This plate closes the rear body of a spraying drone and ties its arm roots together. Datum: craft centre, x toward the tail, floor z 0; mm.

- Below, at z 372: arm roots, M5 at (165.4, ±133.7), (207.8, ±111.2), (165.5, ±82.8); leg screws, M6, (175.3, ±101.3); side beams, M4, (126, ±102).
- Battery cradle, 144.5 × 88.5, hangs through at x 152, its ears on top; M4 at x 107 and 197, y ±52. A latch: M4 at x 141 and 163, y 52.
- Power socket on top: M3 at (237, ±24), leads between.
- Frame: its wall stands round the plate up to z 374, with inside corners at (122.9, ±112.5), (160.3, ±145), (230, ±107.9) and (262.5, ±44.4). Two notches in its tail wall, 18 wide at y ±24, let the cover's fixings pass.
- Rear cover, 2 mm skin, M3 at z 390. Front face: x 73 at z 374, leaning 7° aft, screws y ±78. Tail face: x 268 at z 376, leaning 24° forward, screws y ±24.
- Load: 1.6 kN inward along each arm, 62° off the long axis, shared with the frame below.

Outdoors, wet. 2,000 a year.

Everything lies in one plane except the cover's four screws, so I take 2 mm sheet, laser cut and bent, with no tool to pay for. Aluminium 5052-H32 bends at a 2 mm inside radius and, anodised, stands the wet.

The outline is a U around the cradle, open to the front, with 0.5 mm of clearance. Four tabs, 16 mm wide, bend up by 97° in front and 114° at the tail, and so lie flat against the inside of the cover's leaning faces. Each starts on a short neck.

Two millimetres is too thin for a good thread. The cradle, latch, socket and cover therefore get holes for clinch nuts, 5.4 mm for M4 and 4.2 mm for M3.

The weak place is the strip behind the cradle: 34 mm wide, less a 12 mm slot for the power leads. It is to be load tested with the frame fitted.

The part in CadQuery (millimetres):

```python
"""Rear deck."""

import math
import cadquery as cq

ROTOR_X, ROTOR_Y = 365, 458  # a diagonal of 1171
ARM_ANGLE = 62  # from the craft's long axis
FOLD = 292  # from the rotor's axis to the fold
RIM_Z = 374
FLARE_X = 122
CORNER_U = -78  # the frame's corner wall, along the arm from the fold
DECK_T = 2
DECK_Z = RIM_Z - DECK_T
BEAM_TOP_SCREW = (126, 102)
SHEET_R = 2  # inside radius of bends
SKIN = 2
TAIL_LEAN = 24
CHEEK_LEAN = 7
CHEEK_X = 73
TAIL_KNEE = (268, 376)
TAB_SCREW_Z = 390
CHEEK_SCREW_Y = 78
TAIL_SCREW_Y = 24
BATTERY_X = 152
BATTERY_L = 136
BATTERY_W = 80
BATTERY_Z = 207
CRADLE_WALL = 2
CRADLE_DRAFT = 0.6
CRADLE_SCREW = (45, 52)  # from the battery's middle
POWER_X = 237
CATCH_SCREW_X = 11
ROOT_POSTS = [(-88, 24), (-88, -24), (-133, 0)]
LEG_U = -112
CLEAR = {4: 4.5, 5: 5.5, 6: 6.6}
CLINCH = {3: 4.2, 4: 5.4}  # self-clinching nuts: shank


def sin(degrees):
    return math.sin(math.radians(degrees))


def cos(degrees):
    return math.cos(math.radians(degrees))


def tan(degrees):
    return math.tan(math.radians(degrees))


def both_sides(half):
    """A closed outline from its half on the +y side."""
    return [*half, *((x, -y) for x, y in reversed(half) if y)]


def wall(x, z, way, lean):
    """The plane through x at height z. It looks forward or back by way, and upward by lean."""
    return cq.Plane((x, 0, z), (0, 1, 0), (way * cos(lean), 0, sin(lean)))


def on_plane(plane, y, z):
    o, n = plane.origin, plane.zDir
    return cq.Vector(o.x - (n.y * (y - o.y) + n.z * (z - o.z)) / n.x, y, z)


def tab_behind(plane, y, width):
    """A deck's tab that lies against the inside of a canopy's wall."""
    way = math.copysign(1, plane.zDir.x)
    inner = cq.Plane(plane.origin - plane.zDir * SKIN, plane.xDir, plane.zDir)
    angle = 90 + math.degrees(math.asin(plane.zDir.z))
    at = (on_plane(inner, y, DECK_Z).x - way * (SHEET_R + DECK_T) * tan(angle / 2), y)  # the middle of the line where the bend starts
    return at, 90 - 90 * way, width, angle, 22


def bent_up(at, heading, width, angle, length, z, thickness=DECK_T):
    """A tab with its bend, for a sheet with its underside at z."""
    outer = SHEET_R + thickness

    def arc(r, a, along=0):
        return r * sin(a) + along * cos(a), outer - r * cos(a) + along * sin(a)

    plane = cq.Plane((*at, z), (cos(heading), sin(heading), 0), (sin(heading), -cos(heading), 0))
    return (
        cq.Workplane(plane)
        .moveTo(*arc(SHEET_R, 0))
        .threePointArc(arc(SHEET_R, angle / 2), arc(SHEET_R, angle))
        .lineTo(*arc(SHEET_R, angle, length))
        .lineTo(*arc(outer, angle, length))
        .lineTo(*arc(outer, angle))
        .threePointArc(arc(outer, angle / 2), arc(outer, 0))
        .close()
        .extrude(width / 2, both=True)
    )


def plan(side, u, v):
    """The outer arms' roots and fittings lie upside down, so that every pin stands toward the flank."""
    along = u - FOLD
    return (
        ROTOR_X + along * cos(ARM_ANGLE) - v * sin(ARM_ANGLE),
        side * (ROTOR_Y + along * sin(ARM_ANGLE) + v * cos(ARM_ANGLE)),
    )


root_posts = [plan(sy, *post) for sy in (-1, 1) for post in ROOT_POSTS]
leg_tops = [plan(sy, LEG_U, 0) for sy in (-1, 1)]
beam_tops = [(BEAM_TOP_SCREW[0], sy * BEAM_TOP_SCREW[1]) for sy in (-1, 1)]

CORNER = plan(1, CORNER_U, 35.5)  # where the flare meets the corner wall
CRADLE_TOP = [size + 1 + 2 * CRADLE_WALL + 2 * (RIM_Z - BATTERY_Z) * tan(CRADLE_DRAFT) for size in (BATTERY_L, BATTERY_W)]
CHEEK_FRONT = wall(CHEEK_X, RIM_Z, -1, CHEEK_LEAN)
TAIL_SLOPE = wall(*TAIL_KNEE, 1, TAIL_LEAN)
TAB_PLACES = [(p, sy * y) for p, y in ((CHEEK_FRONT, CHEEK_SCREW_Y), (TAIL_SLOPE, TAIL_SCREW_Y)) for sy in (-1, 1)]
REAR_TABS = [tab_behind(p, y, 16) for p, y in TAB_PLACES]
REAR_SCREWS = [cq.Plane(on_plane(p, y, TAB_SCREW_Z), p.xDir, p.zDir) for p, y in TAB_PLACES]
CRADLE_SCREWS = [(BATTERY_X + sx * CRADLE_SCREW[0], sy * CRADLE_SCREW[1]) for sx in (-1, 1) for sy in (-1, 1)]
CATCH_SCREWS = [(BATTERY_X + sx * CATCH_SCREW_X, CRADLE_SCREW[1]) for sx in (-1, 1)]
POWER_SCREWS = [(POWER_X, sy * 24) for sy in (-1, 1)]

bends = [at for at, *_ in REAR_TABS]
front, tail = bends[0][0] + 3, bends[2][0] - 3
bay = (BATTERY_X + CRADLE_TOP[0] / 2 + 0.5, CRADLE_TOP[1] / 2 + 0.5)
half = [bay, (front, bay[1]), (front, 111.5), (FLARE_X + 1.5, 111.5), (CORNER[0] + 1, CORNER[1] - 5), (229, 107), (tail, 48)]

# each tab starts on a short neck
deck = (
    cq.Workplane("XY", origin=(0, 0, DECK_Z))
    .polyline(both_sides(half))
    .close()
    .extrude(DECK_T)
    .edges("|Z")
    .fillet(3)
    .pushPoints([(x - 5 * cos(heading), y) for (x, y), heading, *_ in REAR_TABS])
    .rect(10, 16)
    .extrude(DECK_T)
)

# holes over the arm roots and beams, and for the clinched nuts
for places, d in (
    (root_posts, CLEAR[5]),
    (leg_tops, CLEAR[6]),
    (beam_tops, CLEAR[4]),
    (CRADLE_SCREWS + CATCH_SCREWS, CLINCH[4]),
    (POWER_SCREWS, CLINCH[3]),
):
    deck = deck.pushPoints(places).circle(d / 2).cutBlind(DECK_T)

deck = deck.pushPoints([(POWER_X, 0)]).slot2D(28, 12, 90).cutBlind(DECK_T)

windows = (
    cq.Workplane("XY", origin=(0, 0, DECK_Z))
    .pushPoints([(118, -77), (118, 77)])
    .rect(52, 30)
    .extrude(DECK_T)
    .edges("|Z")
    .fillet(10)
)
deck = deck.cut(windows)

for tab in REAR_TABS:
    deck = deck.union(bent_up(*tab, DECK_Z))

for screw in REAR_SCREWS:
    deck = deck.cut(cq.Workplane(screw).workplane(offset=-SKIN - DECK_T - 1).circle(CLINCH[3] / 2).extrude(DECK_T + 2))

result = deck
```
